Here's the cuff that passes a knee drive's force to the right shin. Heights are measured down from the knee axis, and sideways sizes from the leg's axis.

With its 4 mm liner inside, the leg needs 110 mm across at the upper strap and 96 mm at the lower. The straps are 38 mm wide, centred at 64 and 198 mm, and must stay put when unbuckled. A flat metal link runs down the outer side, its face 73 mm from the axis, with M4 screws at 120 and 142 mm. From 150 mm down a second link, 5 mm thick, may lie on that face.

The drive pushes with up to 220 N halfway between the straps. The leg goes in from behind, where a separate pad covers the calf. It's worn over trousers for hours, so it must breathe. 50 a year.

A curved shell with a flat seat, made 50 times a year, suits powder printing in PA12: no mould, and the shape can follow the leg.

The outside radius flows from 62 mm at the upper strap to 55 mm at the lower. The wall is 3 mm under the straps. Between them it swells by up to 3.5 mm toward the outer side, because there the 220 N has to travel round the curve to the link.

The seat for the link is 32 mm wide and runs from 88 to 149 mm, ending just above the second link. Two 5 mm holes, 7 mm deep, take melted-in M4 inserts.

The back is open for the leg. Four staggered rows of 5 mm holes let air through. Each strap gets two 3.2 mm rivet holes, with recesses inside so that the heads lie under the liner.

The model, in CadQuery:

```python
"""Right shin shell."""

import math
import cadquery as cq

SHIN_SHELL_BOLTS = (120, 142)  # from the knee


def polar(radius, angles, centre=0):
    return [(centre + radius * math.cos(math.radians(a)), radius * math.sin(math.radians(a))) for a in angles]


SHELL_WALL = 3
VENT_D = 5
PAD_W = 32
INSERT_D = 5
INSERT_L = 6
BELLY, BELLY_SHIFT, BELLY_ANGLE = 3.5, 5, 245  # between the straps the wall swells by so much toward the saddle
STRAP_W = 38
RIVET_HOLE = 3.2
RIVET_SEAT = 5.8
RIVET_SINK = 1.2
STRAP_PINS = (-9, 9)
SHIN_SHELL = dict(pad=73, radii=(62, 55), straps=(64, 198), bolts=SHIN_SHELL_BOLTS, saddle=(88, 149), rivets=(230, 180), vents=(range(100, 170, 21), 22),
                  edges=[(42, 104, 284), (50, 88, 292), (68, 76, 300), (86, 72, 316), (104, 96, 328), (134, 118, 330), (160, 108, 326), (180, 80, 316), (208, 74, 306), (224, 80, 298), (231, 96, 288)])


def facing(angle, radius, z):
    """A workplane that looks away from the limb's axis, with its x along the limb."""
    (x, y), = polar(radius, [angle])
    (nx, ny), = polar(1, [angle])
    return cq.Workplane(cq.Plane(origin=(x, y, z), xDir=(0, 0, 1), normal=(nx, ny, 0)))


def between(rows, d):
    """A smooth run through the rows (d, a, b)."""
    k = max(i for i in range(len(rows) - 1) if rows[i][0] <= d)
    step = rows[k + 1][0] - rows[k][0]
    t = (d - rows[k][0]) / step

    def slope(i, c):
        a, b = rows[max(i - 1, 0)], rows[min(i + 1, len(rows) - 1)]
        return (b[c] - a[c]) / (b[0] - a[0]) * step

    return [(1 + 2 * t) * (1 - t) ** 2 * rows[k][c] + t * (1 - t) ** 2 * slope(k, c) + t * t * (3 - 2 * t) * rows[k + 1][c] + t * t * (t - 1) * slope(k + 1, c) for c in (1, 2)]


def limb(shell, inset):
    """The limb: straight under the straps, and flowing from one to the other."""
    (upper, lower), top, bottom = [r - inset for r in shell["radii"]], -shell["edges"][0][0], -shell["edges"][-1][0]
    start, end = -shell["straps"][0] - STRAP_W / 2 - 1, -shell["straps"][1] + STRAP_W / 2 + 1
    return (
        cq.Workplane("XZ")
        .moveTo(upper, start)
        .spline([(lower, end)], tangents=[(0, -0.7), (0, -0.7)], scale=False, includeCurrent=True)
        .lineTo(lower, bottom)
        .lineTo(0, bottom)
        .lineTo(0, top)
        .lineTo(upper, top)
        .close()
        .revolve(360, (0, 0, 0), (0, 1, 0))
    )


def wedge(rows):
    """The room round the limb's axis that runs anticlockwise from the first angle to the second, at each d."""
    top, bottom, steps = rows[0][0], rows[-1][0], 36
    sections = []
    for k in range(steps + 1):
        start, end = between(rows, top + (bottom - top) * k / steps)
        corners = [(0, 0), *polar(200, [start, (start + end) / 2, end])]
        z = 0.1 - top - (bottom - top + 0.2) * k / steps
        sections.append(cq.Wire.makePolygon([cq.Vector(x, y, z) for x, y in corners], close=True))
    return cq.Solid.makeLoft(sections)


def leg_shell(shell):
    pad, radii, straps, saddle_ends = shell["pad"], shell["radii"], shell["straps"], shell["saddle"]
    middle, span, bare = sum(saddle_ends) / 2, saddle_ends[1] - saddle_ends[0], straps[1] - straps[0] - STRAP_W - 4

    # it carries the limb's push round to the saddle: 220 N on the shin
    (shift_x, shift_y), = polar(BELLY_SHIFT, [BELLY_ANGLE])
    belly = (
        limb(shell, BELLY_SHIFT - BELLY)
        .intersect(
            cq.Workplane("XY", origin=(0, 0, -sum(straps) / 2))
            .box(2 * pad, 2 * (pad - BELLY_SHIFT), bare)
        )
        .translate((shift_x, shift_y, 0))
    )

    # saddle for the link
    saddle = (
        cq.Workplane("XZ", origin=(0, -pad, -middle))
        .rect(PAD_W, span)
        .extrude(-pad / 2)
        .edges("|Y")
        .fillet(6)
    )

    part = (
        limb(shell, 0)
        .union(belly)
        .union(saddle)
        .cut(limb(shell, SHELL_WALL))
        .cut(cq.Workplane(obj=wedge([(d, outer, inner + 360) for d, inner, outer in shell["edges"]])))
    )

    rows, step = shell["vents"]
    for k, d in enumerate(rows):
        inner, outer = between(shell["edges"], d)
        for a in [180 + step * (i + k % 2 / 2) for i in range(-12, 13)]:
            if inner + 13 < a < outer - 11 and abs(a - 270) > 21:
                part = part.cut(facing(a, radii[1], -d).circle(VENT_D / 2).extrude(22, both=True))

    part = part.cut(
        cq.Workplane("XZ", origin=(0, -pad, 0))
        .pushPoints([(0, -d) for d in shell["bolts"]])
        .circle(INSERT_D / 2)
        .extrude(-(INSERT_L + 1))
    )

    # rivets under the straps, with their seats inside the shell
    for radius, d, angle in zip(radii, straps, shell["rivets"]):
        for pin in STRAP_PINS:
            place = facing(angle, radius - SHELL_WALL, pin - d)
            part = part.cut(place.circle(RIVET_HOLE / 2).extrude(SHELL_WALL + 1))
            part = part.cut(place.circle(RIVET_SEAT / 2).extrude(RIVET_SINK, both=True))
    return part


part = leg_shell(SHIN_SHELL)

result = part.mirror("XZ")
```
